- A crossed roller bearing is filled through a radial hole in its outer ring. This piece closes the hole and completes the raceway.
- Radii are from the bearing's axis. The hole is 8.5 mm in diameter and runs from the ring's bore at 52.5 mm to its outside at 65.5 mm.
- The raceway is a 90 degree vee for 6 mm rollers on a 104 mm circle, centred on the hole.
- A 3 mm pin crosses the hole at radius 59.7, parallel to the bearing's axis.
- Each roller can push outward with 250 N, and two may bear here at once.
- Grease stands inside and welding dust outside. A housing lip surrounds part of the ring, so nothing may stand out.
- 5,000 are needed a year.

Rollers must cross from ring to plug without a step. The plug is therefore the same hard steel as a raceway, 100Cr6, turned from bar and hardened. It is ground to 8.49 mm for its hole, and its vee is finished with the plug pinned in its own ring. After that the two stay together.

It is 12.3 mm long, from radius 52.7 to 65.0, so it ends 0.5 mm inside the ring's outside. The cross hole for the pin lies 7 mm from the inner end and also keeps the vee from turning. Two rollers load the pin in double shear with 500 / (2 × 7.07) = 35 MPa, which is little.

A groove 1.3 mm wide and 0.75 mm deep takes an O-ring of 1 mm cord. It sits outside the pin, so the O-ring never slides over a cross hole on its way in.

The model, in build123d:

```python
"""Loading plug. It points outward along X from its inner end at x = 0; the bearing's axis is parallel to Z at x = -52.7."""

import math
from build123d import *

BREAK = 0.3  # chamfer of plain edges
RELIEF_W, RELIEF_DEPTH = 1.1, 0.25  # groove beside a ground face
ROLLER_D = 6
ROLLER_PCD = 104
RACE_VEE = ROLLER_D * math.sqrt(2)  # from the rollers' circle to each vee's point, on the diameter
RING_BORE = 105
PLUG_D, PLUG_L, PLUG_PLAY = 8.5, 12.3, 0.01  # the rollers go in through its hole
PLUG_R = RING_BORE / 2 + 0.2  # its inner end
PIN_D = 3
PIN_R = 59.7
PLUG_GROOVE = (1.3, 0.75)
PLUG_GROOVE_X = 10.4


def eased(before, corner, after):
    """Where a corner's chamfer or radius begins and ends, as (r, z), and the radius: positive if the outline turns left."""
    p, a, b = (Vector(c[0] / 2, c[1]) for c in (corner, before, after))
    back, on = (a - p).normalized(), (b - p).normalized()
    radius = corner[3] if len(corner) == 4 else 0
    leg = radius / math.tan(math.acos(back.dot(on)) / 2) if radius else sum(corner[2:])
    return p + back * leg, p + on * leg, math.copysign(radius, on.cross(back).Z)


def half_section(*corners):
    """Half the section of a turned piece. A corner is (diameter, z), (diameter, z, chamfer) or (diameter, z, 0, radius)."""
    ends = [eased(corners[k - 1], corner, corners[(k + 1) % len(corners)]) for k, corner in enumerate(corners)]
    with BuildSketch(Plane.XZ) as section:
        with BuildLine():
            for k, (start, end, radius) in enumerate(ends):
                Line(ends[k - 1][1], start)
                if radius:
                    RadiusArc(start, end, -radius)
                elif start != end:
                    Line(start, end)
        make_face()
    return section.sketch


def vee(face_d, side, z):
    """Corners of a 90 degree raceway in the face of that diameter, rising in z; side is 1 in a bore and -1 on a shaft."""
    point = ROLLER_PCD + side * RACE_VEE
    half, neck, floor = abs(point - face_d) / 2, point - side * RELIEF_W, point + 2 * side * RELIEF_DEPTH
    return [(face_d, z - half), (neck, z - RELIEF_W / 2), (floor, z - RELIEF_W / 2), (floor, z + RELIEF_W / 2), (neck, z + RELIEF_W / 2), (face_d, z + half)]


with BuildPart() as plug:
    with BuildSketch(Plane.YZ):
        Circle((PLUG_D - PLUG_PLAY) / 2)
    extrude(amount=PLUG_L)
    chamfer(plug.edges().group_by(Axis.X)[-1], BREAK)
    with BuildSketch(Plane.YZ.offset(PLUG_GROOVE_X)) as groove:
        Circle(PLUG_D)
        Circle(PLUG_D / 2 - PLUG_GROOVE[1], mode=Mode.SUBTRACT)
    extrude(groove.sketch, amount=PLUG_GROOVE[0] / 2, both=True, mode=Mode.SUBTRACT)
    raceway = revolve(half_section((ROLLER_PCD, -PLUG_D), (RING_BORE, -PLUG_D), *vee(RING_BORE, 1, 0), (RING_BORE, PLUG_D), (ROLLER_PCD, PLUG_D)),
                      axis=Axis.Z, mode=Mode.PRIVATE)
    with Locations((-PLUG_R, 0)):
        add(raceway, mode=Mode.SUBTRACT)
    with Locations((PIN_R - PLUG_R, 0)):
        Cylinder(PIN_D / 2, 2 * PLUG_D, mode=Mode.SUBTRACT)

result = plug.part
```
